A wheel brush sweeps a roof gutter behind a washing machine. A flat aluminium plate stands beside the brush, and this part forms the guard's rim over the brush's upper half. The datum is the brush axis and the plate's face toward the brush.

Needs:
- Keep thrown water and grit in over the whole width of the brush. The brush is 560 mm in diameter and lies from 8 to 158 mm off the plate.
- The plate's edge is an arc of 323 mm radius. The joint to it is permanent.
- A removable plastic cover closes the far side. Its rim laps the last 25 mm of this part, and tapers from an inside radius of 321.5 mm at the rim's edge to 320.1 mm at this part's free edge. Four 4.8 mm tapping screws hold it, at 28 and 85 degrees either side of the top.
- The lower part of the brush stays free to reach into the gutter.
- 30 a year, used outdoors.

A strip bent to an arc covers the brush with one simple piece. It is laser-cut flat with its screw holes, then rolled. 5052 rolls well and welds to the aluminium plate.

The outside radius is 320 mm. That leaves a 3 mm ledge on the plate for the weld and 1.5 mm inside the edge of the cover's rim. The rim's taper leaves only 0.1 mm at the band's free edge, so the band must not be rolled larger there, or the cover stops short of its screw holes. With 2 mm of thickness the inner face is at 318 mm, so the bristles pass 38 mm clear.

The band is 170 mm wide, 12 mm more than the brush's far side. It spans 189 degrees and ends 25 mm below the axis, so the sides are shielded while the lower bristles stay free.

Four 3.8 mm pilot holes lie 157.5 mm from the plate, in the middle of the cover's lap. The tapping screws cut their own thread there, so the band needs no nuts inside, where grit flies.

CAD program (FreeCAD, mm):

```python
"""Cowl band. x points up; z runs along the brush axis, from the plate's face toward the cover."""

import math
import FreeCAD as App
import Part
from FreeCAD import Vector

PILOT = 3.8  # for 4.8 tapping screws
COWL_R = 320
COWL_LOW = -25
COWL_W = 170
COWL_T = 2
COVER_LAP = 25
COVER_SCREWS = (5, 62, 118, 175)
COVER_WALL = 2.1  # what is left of the sheet after forming
COVER_RIM = COWL_R + COVER_WALL + 1.5
X = Vector(1, 0, 0)
Z = Vector(0, 0, 1)


def seat(origin, z, x):
    """A placement from its origin and the directions of its z and x."""
    return App.Placement(origin, App.Rotation(x, z.cross(x), z, "ZXY"))


COVER_SCREW_SEATS = [
    App.Placement(Vector(0, 0, 0), App.Rotation(Z, angle - 90))
    * seat(Vector(COVER_RIM - 0.4, 0, COVER_LAP / 2), X, Z)
    for angle in COVER_SCREWS
]
COWL_ARC = 2 * math.degrees(math.acos(COWL_LOW / COWL_R))


def rolled(radius, thickness, start, end, arc, middle):
    profile = Part.Face(Part.makePolygon([
        Vector(radius, 0, start),
        Vector(radius + thickness, 0, start),
        Vector(radius + thickness, 0, end),
        Vector(radius, 0, end),
        Vector(radius, 0, start),
    ]))
    shell = profile.revolve(Vector(0, 0, 0), Z, arc)
    return shell.rotated(Vector(0, 0, 0), Z, middle - arc / 2)


band = rolled(COWL_R - COWL_T, COWL_T, 0, COWL_W, COWL_ARC, 0)
for spot in COVER_SCREW_SEATS:
    place = App.Placement(Vector(0, 0, COWL_W - COVER_LAP), App.Rotation()) * spot
    hole = Part.makeCylinder(PILOT / 2, 20, Vector(0, 0, -10))
    band = band.cut(hole.transformed(place.toMatrix()))

result = band
Part.show(result)
```
